The lift of a mobile robot is built on this part; 1,000 a year. Datum: robot centre; front -x; mm.

- Posts, M8 from above: (-146, ±175), (111, ±181).
- Rails, 15 wide, 210 long: (±80, -67), M3 every 40; parallel.
- Foot beam, 290 x 36: y 146.4, M6 at x ±68, 9 either side; dowels x ±100.
- End block, foot 106 x 14: y -190, M5 x ±46, dowels x ±30; both square to the rails.
- Belt pulley, 116 diameter, axis 37 above, dips through at y 178 to 196.
- Skirts: M4 radially at radius 250, ±44 and ±62 degrees from front and rear.
- Rest buffers, M5: (188, -92), (-178, 96), (64, -176.5).
- Housing pillars, M5 from below: (-220, ±24), (194, ±133). Panel stays, M4: (179, ±156).
- Rear panel's screws, below the deck and driven through it: (140, ±173).
- Battery slides in from the front, 3 below the deck; screw heads there lie flush.
- Wheels, x -73 to 73, outboard of y ±200, rise up to 3 past the underside.
- Camera below, M4: ±(18, 18). Computer, M4: (-194, ±55).
- Lamps, M3: radius 223, ±18 and ±36 degrees from front. Limit switches, M3: x 121 and 131, y -150.4 and 9.6.
- Leads pass at the rear and near (99, 92).
- Load 620 N, all on the rails at y 6 when the lift is up; keep it light.

Almost everything here is a hole in a flat surface, so the part is a plate: 10 mm 6061-T6, laser-cut and then drilled in a jig. Steel would weigh nearly three times as much.

The rails need more than a cut plate's flatness. Their grooves and the seats of foot beam and end block are milled 1 mm deep in one set-up, with reamed dowel holes for the two blocks. The grooves are 15.04 wide and guide each rail on both sides, which makes them parallel without a gauge.

Stiffness matters more than strength. With the lift up, the load stands about midway between left and right posts, which are up to 362 mm apart. With 620 N there, a strip 400 wide and 9 thick bends about 0.37 mm, at a stress of only 10 MPa.

The outline is a disc of radius 243 with flats at the wheels. Eight lugs reach 250 and take the skirts' screws in the plate's edge. A notch 104 wide clears the pulley, and a hatch 132 wide at the rear and a small window pass the leads.

The model, in CadQuery:

```python
"""Deck. It is drawn with its underside at z = 0, which lies 148 above the floor; SEAT_Z, DECK_Z0 and the like count from the floor."""

from math import cos, radians, sin, tan
import cadquery as cq

BOTH = (-1, 1)  # left and right in y, front and rear in x
PITCH = {3: 0.5, 4: 0.7, 5: 0.8, 6: 1.0, 8: 1.25, 12: 1.75}
CLEAR = {3: 3.4, 4: 4.5, 5: 5.5, 6: 6.6, 8: 9.0}
LEAD_IN = 0.5
FIT = 0.04  # by which a groove is wider than its rail


def pair(x, y):
    return [(x, s * y) for s in BOTH]


def four(x, y):
    return pair(-x, y) + pair(x, y)


def polar(r, degrees):
    return r * cos(radians(degrees)), r * sin(radians(degrees))


SKIRT_SCREW_ANGLES, SKIRT_SCREW_Z = (-62, -44, 44, 62), 153  # on the flanks, so that a half comes off under the fitted housing
PANEL_FEET = [(222, -51), (222, 0), (222, 51)]  # radius and angle
STAYS = pair(*polar(237.5, 41))
POSTS = pair(-146, 175) + pair(111, 181)
DECK_Z0, DECK_Z1, DECK_R, DECK_FLAT, DECK_LUG_R, DECK_LUG_W = 148, 158, 243, 198, 250, 16
DECK_T = DECK_Z1 - DECK_Z0
SEAT_Z, DOWEL = 157, (5, 12)  # rails, foot beam and end block stand on seats that are milled in one set-up
ARM_L = 300
ARM_T = 8
ARM_LOWEST = 12.5
ARM_HIGHEST = 62
FIXED_Y = polar(ARM_L, ARM_LOWEST)[0] / 2
SLIDER_TOP_Y = FIXED_Y - polar(ARM_L, ARM_HIGHEST)[0]
BUSH_FLANGE = 1
END_PLAY = 0.3  # between the foot beam's end and the flange of a lift arm's bush
PLATE_PLAY = 1.3  # between an inner and an outer lift arm: room for their tolerance and coat
INNER_X = 137  # inboard face of the inner arms
OUTER_X = INNER_X + ARM_T + PLATE_PLAY
BEAM_W = 36
BEAM_X = OUTER_X - BUSH_FLANGE - END_PLAY
BEAM_SCREWS = four(68, 9)
BEAM_DOWEL_X = 100
RAIL_X = 80
RAIL_Y = -67
RAIL_W = 15
RAIL_L = 210
RAIL_PITCH = 40
RAIL_HOLES = [k * RAIL_PITCH for k in range(-2, 3)]
END_BLOCK_Y = -183
END_BLOCK_T = 14
END_BLOCK_FOOT = 106
END_BLOCK_SCREW_X = 46
END_BLOCK_DOWEL_X = 30
BRAKE_Y = END_BLOCK_Y - END_BLOCK_T
LIMIT_X = 126
LIMIT_SCREWS = [(-5, 14), (5, 14)]
LIMITS = [(-FIXED_Y - BEAM_W / 2, 1), (SLIDER_TOP_Y + BEAM_W / 2, -1)]  # where the crossbar's edge ends its travel, and the way the lead points
CAMERA_SCREWS = [(-18, -18), (18, 18)]
COMPUTER_X = -194
COMPUTER_EARS = 55
LAMP_R = 228
LAMP_ANGLE = 27
PILLARS = pair(-220, 24) + pair(194, 133)
WAY_AT, WAY = (99, 92), (22, 36)  # for the lift motor's leads; the motor roofs it
HATCH_X, HATCH_W = 186, 132  # under the housing's roof, for the deck's leads
TOTE_BASE = (570, 370)
TOTE_PLAY = 4
SEAT_Y = TOTE_BASE[1] / 2 + TOTE_PLAY
BEARER_W = 25
BEARER_Y = SEAT_Y - BEARER_W / 2
LEGS = [(188, -92), (-178, 96), (64, -BEARER_Y)]

PANEL_SCREWS = [polar(*foot) for foot in PANEL_FEET]
RAIL_SCREWS = [(s * RAIL_X, RAIL_Y + y) for s in BOTH for y in RAIL_HOLES]
FOOT_BEAM_SCREWS = [(x, FIXED_Y + y) for x, y in BEAM_SCREWS]
END_BLOCK_SCREWS = [(s * END_BLOCK_SCREW_X, END_BLOCK_Y - END_BLOCK_T / 2) for s in BOTH]
DOWELS = [(s * x, y) for x, y in ((BEAM_DOWEL_X, FIXED_Y), (END_BLOCK_DOWEL_X, END_BLOCK_Y - END_BLOCK_T / 2)) for s in BOTH]
SENSOR_SCREWS = [(LIMIT_X + u, y + way * v) for y, way in LIMITS for u, v in LIMIT_SCREWS]
COMPUTER_SCREWS = [(COMPUTER_X, s * COMPUTER_EARS) for s in BOTH]
LAMP_PLACES = [cq.Location((0, 0, 0), (0, 0, 1), 180 - s * LAMP_ANGLE) * cq.Location((LAMP_R, 0, 0)) for s in BOTH]
LAMP_SCREWS = [(place * cq.Location((-8, s * 35, 0))).toTuple()[0][:2] for place in LAMP_PLACES for s in BOTH]
DECK_SEATS = [((s * RAIL_X, RAIL_Y), (RAIL_W + FIT, RAIL_L + 10), 4) for s in BOTH] + [((0, FIXED_Y), (2 * BEAM_X + 16, BEAM_W + 2), 8), ((0, BRAKE_Y), (END_BLOCK_FOOT + 16, 2 * END_BLOCK_T + 2), 8)]
SEAT_T = SEAT_Z - DECK_Z0


def rounded(at, sizes, r, z=0):
    """A block with rounded corners that stands on z."""
    return cq.Workplane("XY", origin=(*at, z)).rect(*sizes).extrude(DECK_T).edges("|Z").fillet(r)


deck = (
    cq.Workplane("XY")
    .circle(DECK_R)
    .extrude(DECK_T)
    .intersect(cq.Workplane("XY").rect(3 * DECK_R, 2 * DECK_FLAT).extrude(DECK_T))
)
for angle in SKIRT_SCREW_ANGLES:  # lugs for the skirts
    lug = cq.Workplane("XY").rect(3 * DECK_R, DECK_LUG_W).extrude(DECK_T)
    deck = deck.union(lug.rotate((0, 0, 0), (0, 0, 1), angle))
deck = (
    deck.intersect(cq.Workplane("XY").circle(DECK_LUG_R).extrude(DECK_T))
    .cut(rounded((0, DECK_FLAT), (104, 48), 6))  # room for the large pulley
    .cut(rounded((HATCH_X + DECK_R / 2, 0), (DECK_R, HATCH_W), 8))
    .cut(rounded(WAY_AT, WAY, 8))
)

for at, sizes, r in DECK_SEATS:
    deck = deck.cut(rounded(at, sizes, r, SEAT_T))

# threads are drawn at their nominal diameter
deck = (
    deck.copyWorkplane(cq.Workplane("XY", origin=(0, 0, DECK_T)))
    .pushPoints(SENSOR_SCREWS + LAMP_SCREWS + RAIL_SCREWS)
    .hole(3)
    .pushPoints(COMPUTER_SCREWS)
    .hole(4)
    .pushPoints(LEGS + END_BLOCK_SCREWS)
    .hole(5)
    .pushPoints(FOOT_BEAM_SCREWS)
    .hole(6)
    .pushPoints(CAMERA_SCREWS + STAYS)
    .hole(CLEAR[4])
    .pushPoints(PANEL_SCREWS[::2])  # for a driver
    .hole(8)
    .pushPoints(POSTS)
    .cskHole(CLEAR[8], 2.24 * 8, 90)  # for an ISO 10642 head
)

underside = cq.Workplane(cq.Plane(origin=(0, 0, 0), xDir=(1, 0, 0), normal=(0, 0, -1)))
deck = (
    deck.copyWorkplane(underside)
    .pushPoints([(x, -y) for x, y in PILLARS])  # the battery slides in beneath them
    .cskHole(CLEAR[5], 2.24 * 5, 90)
)

# reamed dowel holes with a lead-in
r = DOWEL[0] / 2
floor = SEAT_T - (DOWEL[1] / 2 + 0.5)
dowel_hole = (
    cq.Workplane("XZ")
    .polyline([(0, SEAT_T), (r + LEAD_IN, SEAT_T), (r, SEAT_T - LEAD_IN), (r, floor), (0, floor - r / tan(radians(59)))])
    .close()
    .revolve(360, (0, 0, 0), (0, 1, 0))
)
for x, y in DOWELS:
    deck = deck.cut(dowel_hole.translate((x, y, 0)))

# M4 in the lugs; a blind hole is drilled four pitches deeper than its thread
r = (4 - PITCH[4]) / 2
thread_end = DECK_LUG_R - 11
drill_end = thread_end - 4 * PITCH[4]
skirt_hole = (
    cq.Workplane("XY", origin=(0, 0, SKIRT_SCREW_Z - DECK_Z0))
    .polyline([(DECK_LUG_R, 0), (DECK_LUG_R, 2), (thread_end, 2), (thread_end, r), (drill_end, r), (drill_end - r / tan(radians(59)), 0)])
    .close()
    .revolve(360, (0, 0, 0), (1, 0, 0))
)
for angle in SKIRT_SCREW_ANGLES:
    for turn in (0, 180):
        deck = deck.cut(skirt_hole.rotate((0, 0, 0), (0, 0, 1), angle + turn))

result = deck
```
